- Floor and front wall of a portable box that keeps machine keys locked in. 3,000 a year, red, for dry workshops.
- Datum: floor underside, mid-length (x), mid-depth (y, front negative).
- End panels: outer faces at x = ±121, edges at y = ±46, bottom at z = 2.
- Separate rear wall: inner face at y = 47, from z = 2 up. Its end flanges (x = ±121 to ±122, y = 34 to 48) meet the floor's in 45° mitres; their lower edges lie on y + z = 48.14.
- Lid: underside at z = 147, front skirt from y = −49 to −50. The rim must not touch it.
- Shackles of 6 to 6.5 mm run from lid holes (y = −27.5 to −45.5, z = 148) through this wall and the skirt's holes: 10 wide, z = 120 to 138, every 30 from x = −60 to 90.
- The lid hinges at x = −127.7. With one 6 mm shackle anywhere, its end 253 mm away may rise 38 mm.
- Loads: 150 N on the floor; 380 N upward from a shackle at x = −60.

The wall must guide the shackles and limit the lid's rise. I make it from 1 mm DC01, laser cut, with the end flanges folded first, then the rear lip and the front wall.

Flanges and lip are 14 mm wide. Beyond the bends that leaves 12 mm of flat lap for spot welding the panels and the rear wall. The flanges meet in mitres with a 0.2 mm gap, and the corners are relieved where bends meet. The rim stops at 146.5, 0.5 mm under the lid.

Four holes are 10 x 18. At x = −60 that length would leave 12 mm of play, or 45 mm at the lid's end. The two holes nearest the hinge therefore end at z = 135: 9 mm of play, 34 mm at the end. A straight 7 mm bar still passes on the slant. The strip above them is 11.5 mm deep; 380 N across its 10 mm span gives about 43 MPa.

CAD program (CadQuery, mm):

```python
"""Shell. Front wall and floor with mitred end flanges, and a lip at the back for the rear wall."""

import math
import cadquery as cq

T = 1  # shell, end panels and lid
BEND_R = 1  # inside radius in the 1 mm sheet
OUTER_R = BEND_R + T
RELIEF = OUTER_R + 0.3  # where bends meet; the floor's corners keep a small open notch
SEAM = 0.2  # gap where two flanges meet
MITRE = SEAM / math.sqrt(2)  # how far this gap sets each mitre back
LENGTH, DEPTH = 244, 96
SEAT = 147  # the lid's underside; it rests on one of the end panels, not on this part
HEIGHT = SEAT - 0.5  # the other rims lie lower, so that the hinge can't bind
FLANGE = 14
TOP = SEAT + T
HOLE_L, HOLE_W = 18, 10
PLACES, PITCH, FIRST_X = 6, 30, -60
PLACE_X = [FIRST_X + k * PITCH for k in range(PLACES)]
SIDE_HOLE_Z = TOP - 19
NEAR_PLACES, NEAR_HOLE_L = 2, 15
UP = (True, True, False)


def side_holes(length=HOLE_L, places=PLACE_X):
    """Cutters for upright padlock holes, from mid-depth out through the front wall; all holes begin at the same height."""
    return (
        cq.Workplane("XZ")
        .pushPoints([(x, SIDE_HOLE_Z - (HOLE_L - length) / 2) for x in places])
        .slot2D(length, HOLE_W, 90)
        .extrude(DEPTH)
    )


def near_holes():
    """The walls' short holes; a 7 mm bar still passes on the slant from the hole in the lid's top."""
    return side_holes(NEAR_HOLE_L, PLACE_X[:NEAR_PLACES])


front, back = -DEPTH / 2, DEPTH / 2
shell = (
    cq.Workplane("XY")
    .box(LENGTH, DEPTH - T, HEIGHT, centered=UP)
    .translate((0, -T / 2, 0))
    .edges("not >Z")
    .fillet(OUTER_R)
    .faces(">Z")
    .shell(-T)
)

# leaves the flanges and the lip
shell = shell.cut(
    cq.Workplane("XY").box(LENGTH, DEPTH, HEIGHT, centered=UP).translate((0, FLANGE, FLANGE))
)

heel = back - T - RELIEF  # rear mitre and relief
corners = (
    cq.Sketch()
    .push([(front, 0)])  # corner relief
    .rect(2 * RELIEF, 2 * RELIEF)
    .reset()
    .push([(front + FLANGE / 2, FLANGE / 2)])  # front mitre
    .rect(2 * FLANGE, SEAM, angle=45)
    .reset()
    .polygon(
        [
            (heel, 0),
            (back, 0),
            (back, FLANGE),
            (back - FLANGE - MITRE, FLANGE),
            (heel, T + RELIEF - MITRE),
            (heel, 0),
        ]
    )
)
for x in (LENGTH / 2, -LENGTH / 2):
    shell = shell.cut(
        cq.Workplane("YZ").workplane(offset=x).placeSketch(corners).extrude(RELIEF, both=True)
    )

# these holes lie behind the skirt's
shell = shell.cut(near_holes()).cut(side_holes(HOLE_L, PLACE_X[NEAR_PLACES:]))

result = shell
```
